The right forearm of a toy astronaut is a hollow sleeve split lengthwise, and this is its lower half. Measure along the forearm from the point where its axis meets the upper arm's, at 53° in the plane of the split.

The elbow is a journal on the upper arm's axis with an O-ring that needs an 11.4 mm bore. Its two flanges, 14.4 mm across, stand 3.3 mm apart, and the gap starts 7.15 mm before the crossing point. At the far end a soft glove has a flange of 24 mm, from 26 to 27.3 mm along, and a 21.6 mm neck. A 3 mm lamp lies in the split at 24 mm, 5.8 mm off the axis on the side away from the elbow's seat; its leads come through the elbow. The upper half has bosses for 2.3 mm screws at 3 and 19 mm, and its cuff is 28.8 mm across. A 90 N pull on the glove must not open it. Quantity: 200,000 a year.

Splitting the sleeve lets glove, lamp and elbow be laid in and trapped. This half is moulded in ABS with 1.5 mm walls, and about 2.6 mm at the cuff.

At the elbow the wall is thickened to 3 mm, so that it fills the gap between the flanges with 0.3 mm of play. Half of the 11.4 mm bore squeezes the O-ring, whose friction holds the pose.

At the cuff a groove of 24.2 mm takes the glove's flange, and the opening beyond it is 21.8 mm. The lip there is about 1.5 mm thick. Round the whole cuff, 90 N shears some 110 mm², under 1 MPa. A notch in the groove leaves room for the glove's gate.

The pull lies in the plane of the split, so it doesn't prise the halves apart. Two screws are enough. Their heads sink into wells of 4.6 mm on the underside, out of sight. A thin bulkhead and a rib hold half of the lamp's seat. A bulkhead solid from 22.1 mm to the groove would be 3.5 to 4.1 mm thick, more than the cuff's own wall, so it would leave sink marks on the cuff and slow the moulding. The hollow therefore runs on to 24.6 mm, which leaves 1 mm behind the groove in the middle of the split and 1.6 mm at the bottom of the cuff. Under the lamp an upright rib along the forearm, 1.2 mm thick, stands from 22.1 mm on and carries the seat; a wall curved round the seat would trap the mould's core.

The model, in build123d:

```python
"""Right forearm bottom."""

from bisect import bisect
from functools import cache
from itertools import accumulate
from math import copysign, cos, radians, sin, sqrt, tan
from build123d import *

X, Y, Z = Vector(1, 0, 0), Vector(0, 1, 0), Vector(0, 0, 1)
SIDES = (1, -1)  # left, right
FAR = 120
TRIM_WALL = 1.5
DRAFT = 1
LEAST_DRAFT = 0.6
LEAD_IN = 0.3
GATE_ROOM = 0.5
PILOT_D, CLEAR_D, HEAD_ROOM_D, BOSS_D, TUBE_D, SEAT = 1.8, 2.5, 4.8, 4.6, 7, 1.6
LED_D = 3
LED_FLANGE_D = 3.8
LED_FLANGE_T = 1
BEND = 53
ELBOW_S = 28.5
MOUTH_S = 21.5
ELBOW_FLANGE_R = 7.2
LUG_R = 9.1
LUG_W = 5
JOURNAL_L = 3
ELBOW_RING_D = 9
RING_SQUEEZED = 1.2
FOREARM_R, CUFF_R, CUFF_X0, CUFF_X1, WRIST_R = 12.9, 14.2, 16, 29, 10.9
MOUTH_HALF_LENGTH, MOUTH_HALF_HEIGHT, MOUTH_SHIFT = 13.2, 11.8, 1.2
FOREARM_SCREW_XS, GLOVE_ROLL = (3, 19), 6
ELBOW_RANGE = 40
GLOVE_FLANGE_R, GLOVE_FLAT, GLOVE_FLANGE_XS, HAND_LED = 12, 11.1, (-3, -1.7), Vector(24, 5.8, 0)


def outline(points):
    """A face through (u, v) corners; a third number is the radius of the arc that ends there, negative if it turns left."""
    edges = []
    for start, end in zip(points[-1:] + points[:-1], points):
        a, b = Vector(*start[:2]), Vector(*end[:2])
        if len(end) == 2:
            edges.append(Edge.make_line(a, b))
        else:
            rise = abs(end[2]) - sqrt(max(end[2] ** 2 - (b - a).length ** 2 / 4, 0))
            edges.append(Edge.make_three_point_arc(a, (a + b) / 2 + Z.cross(b - a).normalized() * copysign(rise, end[2]), b))
    face = Face(Wire(edges))
    return face if face.normal_at().Z > 0 else -face


def turned(points, axis=Axis.Z):
    """A solid of revolution from (radius, height) corners."""
    across = Y if abs(axis.direction.Z) > 0.9 else -Z + axis.direction * axis.direction.Z
    plane = Plane(axis.position, x_dir=across, z_dir=across.cross(axis.direction))
    return Solid.revolve(plane * outline(points), 360, axis)


def prism(points, plane, length, draft=0):
    """An outline drawn out along its plane's normal, or against it, and leaning in by the draft."""
    face = plane * outline(points)
    if not draft:
        return Solid.extrude(face, plane.z_dir * length)
    return Solid.extrude_taper(face if length > 0 else -face, plane.z_dir * length, draft)


def pin(at, way, d, length, draft=DRAFT):
    """A round peg or core pin that is d across where it starts; a negative draft widens it."""
    plane = Plane(at, z_dir=way)
    return Solid.make_cone(d / 2, d / 2 - length * tan(radians(draft)), length, plane) if draft else Solid.make_cylinder(d / 2, length, plane)


def bore(at, way, d, length, draft=LEAST_DRAFT):
    """A hole with a lead-in at its mouth; it is d across half way down."""
    more = length / 2 * tan(radians(draft))
    return turned([(0, 0), (d / 2 + more + LEAD_IN, 0), (d / 2 + more, LEAD_IN), (d / 2 - more, length), (0, length)], Axis(at, way))


def slab(x=(-FAR, FAR), y=(-FAR, FAR), z=(-FAR, 2 * FAR)):
    (x0, x1), (y0, y1), (z0, z1) = sorted(x), sorted(y), sorted(z)
    return Solid.make_box(x1 - x0, y1 - y0, z1 - z0, Plane((x0, y0, z0)))


def rectangle(u0, u1, v0, v1):
    return [(u0, v0), (u1, v0), (u1, v1), (u0, v1)]


def counterbore(seat, way, d=HEAD_ROOM_D, length=45):
    return pin(seat, way, d, length, -LEAST_DRAFT)


def oval(plane, u0, u1, v0, v1, fullness=2.0, widest=None):
    """A closed curve between those limits; fullness 2 is an ellipse, 3 is nearly a rounded box."""
    u, v = (u0 + u1) / 2, (v0 + v1) / 2 if widest is None else widest
    power = lambda t: copysign(abs(t) ** (2 / fullness), t)
    turns = [radians(a) for a in range(90, 450, 1)]
    fine = [Vector(u + (u1 - u) * power(cos(t)), v + (v1 - v if sin(t) > 0 else v - v0) * power(sin(t))) for t in turns]
    run = [0, *accumulate((b - a).length for a, b in zip(fine, fine[1:] + fine[:1]))]
    spots = [(bisect(run, s := run[-1] * k / 20) - 1, s) for k in range(20)]
    points = [fine[i] + (fine[i + 1] - fine[i]) * ((s - run[i]) / (run[i + 1] - run[i])) for i, s in spots]
    points = [plane.from_local_coords(p) for p in points]
    slopes = [((points[k - 19] - points[k - 1]) * 8 - points[k - 18] + points[k - 2]) / 12 for k in range(20)]
    return Wire([Edge.make_spline(points, slopes, periodic=True, parameters=list(range(21)), scale=False)])


def ellipse(centre, way, a, b):
    """Half axes a across and b upward, on an upright plane square to way."""
    return oval(Plane(centre, x_dir=Z, z_dir=way), -b, b, -a, a)


MOUTH = Rot(0, 0, BEND) * Pos(MOUTH_S - ELBOW_S, 0, 0)  # in the forearm's frame


@cache
def forearm(inset=0.0):
    """From the slanted mouth at the elbow to the cuff, along X."""
    def ring(at, turn, a, b):
        return ellipse(at, X.rotate(Axis.Z, turn), a - inset, b - inset)

    mouth = lambda s, more: ring((MOUTH * Pos(s, MOUTH_SHIFT, 0)).position, BEND, MOUTH_HALF_LENGTH + more, MOUTH_HALF_HEIGHT + more)
    elbow = lambda x, more: ring((x, 0, 0), BEND * 0.6, FOREARM_R + 1.6 + more, FOREARM_R - 0.3 + more)
    with BuildPart() as body:
        if inset:
            add(Solid.make_loft([mouth(-1, 0), elbow(2.5, 0), *[ring((x, 0, 0), 0, FOREARM_R + 0.4, FOREARM_R + 0.4) for x in (HAND_LED.X, HAND_LED.X + 2)]], ruled=True))
            bulkhead = HAND_LED.X + 2.1 - inset  # thin behind the glove's groove, so that the cuff doesn't sink
            add(prism([(bulkhead - 0.6, -30), (40, -30), (40, 30), (bulkhead - 0.6, 30), (bulkhead, 0)], Plane.XZ.offset(-30), 60), mode=Mode.SUBTRACT)
        else:  # a band round the mouth, then the plain sleeve
            add(Solid.make_loft([mouth(-1, 0.4), elbow(2, 0.6), elbow(2.8, 0), ring((CUFF_X0 + 2, 0, 0), 0, FOREARM_R + 0.3, FOREARM_R + 0.3)], ruled=True))
            add(turned([(0, CUFF_X0 - 0.5), (FOREARM_R - 0.6, CUFF_X0 - 0.5), (CUFF_R - 0.3, CUFF_X0), (CUFF_R, CUFF_X0 + 0.8), (CUFF_R + 0.2, CUFF_X1 - 1.2), (CUFF_R - 0.3, CUFF_X1 - 0.4), (CUFF_R - 1.6, CUFF_X1 - 0.1), (WRIST_R - 1, CUFF_X1), (0, CUFF_X1)], Axis.X))
        add(MOUTH * prism([(-10, -30), (inset + 0.6, -30), (inset, 0), (inset + 0.6, 30), (-10, 30)], Plane.XZ.offset(-30), 60), mode=Mode.SUBTRACT)
    return body.part


def forearm_bores():
    """Seats that both halves share: the elbow's journal, the glove's flange with its key, and the lamp."""
    x0, x1 = (CUFF_X1 + x for x in GLOVE_FLANGE_XS)
    wrist = turned([(0, x0 - 0.35), (1.5, x0 - 0.35), (GLOVE_FLANGE_R + 0.1, x0 - 0.05), (GLOVE_FLANGE_R + 0.1, x1 + 0.08), (WRIST_R, x1 + 0.33), (WRIST_R, CUFF_X1 + 1), (0, CUFF_X1 + 1)], Axis.X)
    wrist -= Rot(GLOVE_ROLL, 0, 0) * slab((x0 - 1, x1 + 0.5), (-8, 8), (GLOVE_FLAT + 0.1, 20))
    wrist += slab((x0, x1), (-2.6, 2.6), (-GLOVE_FLANGE_R - 0.1 - GATE_ROOM, 0))  # room for the glove's gate
    lamp = pin(HAND_LED - X * 4, X, LED_D + 0.1, 8, 0) + pin(HAND_LED - X * (LED_FLANGE_T + 0.05), X, LED_FLANGE_D + 0.1, LED_FLANGE_T + 0.1, 0)
    return [MOUTH * pin((-2, 0, 0), X, ELBOW_RING_D + 2 * RING_SQUEEZED, 7, 0), wrist, lamp]


def forearm_counterbores():
    return [counterbore((x, 0, -SEAT), -Z, HEAD_ROOM_D - 0.2, 16) for x in FOREARM_SCREW_XS]


def forearm_half(side):
    with BuildPart() as half:
        add(forearm())
        add(forearm(TRIM_WALL), mode=Mode.SUBTRACT)
        add(slab(z=(0, side * FAR)), mode=Mode.INTERSECT)
        posts = [pin((x, 0, 0), Z * side, BOSS_D if side > 0 else TUBE_D - 0.4, 16, -LEAST_DRAFT) for x in FOREARM_SCREW_XS]
        posts.append(MOUTH * prism(rectangle(1, JOURNAL_L, -ELBOW_FLANGE_R - 1, ELBOW_FLANGE_R + 1), Plane.XY, side * 14, -LEAST_DRAFT))
        posts.append(prism(rectangle(HAND_LED.X - 1.9, HAND_LED.X + 2, HAND_LED.Y - 0.6, HAND_LED.Y + 0.6), Plane.XY, side * 14, -LEAST_DRAFT))  # carries the lamp's seat
        if side > 0:
            reach = LUG_R * sin(radians(ELBOW_RANGE)) + LUG_W / 2 * cos(radians(ELBOW_RANGE))
            posts += [MOUTH * prism(rectangle(1, JOURNAL_L + 2.1, s * reach, s * (reach + 5)), Plane.XY.offset(3), 12, -LEAST_DRAFT) for s in SIDES]  # elbow stops
            posts.append(prism(rectangle(FOREARM_SCREW_XS[1], HAND_LED.X - 1, -1.4, 1.4), Plane.XY, 14, -LEAST_DRAFT))
        add([post & forearm(0.7) for post in posts])
        add(forearm_bores(), mode=Mode.SUBTRACT)
        add([bore((x, 0, 0), Z, PILOT_D, 9.5) if side > 0 else pin((x, 0, 0), -Z, CLEAR_D, 3, 0) for x in FOREARM_SCREW_XS], mode=Mode.SUBTRACT)
        if side < 0:
            add(forearm_counterbores(), mode=Mode.SUBTRACT)
    return half.part


@cache
def make_left_forearm_bottom():
    return forearm_half(-1)


result = mirror(make_left_forearm_bottom(), Plane.XZ)
```
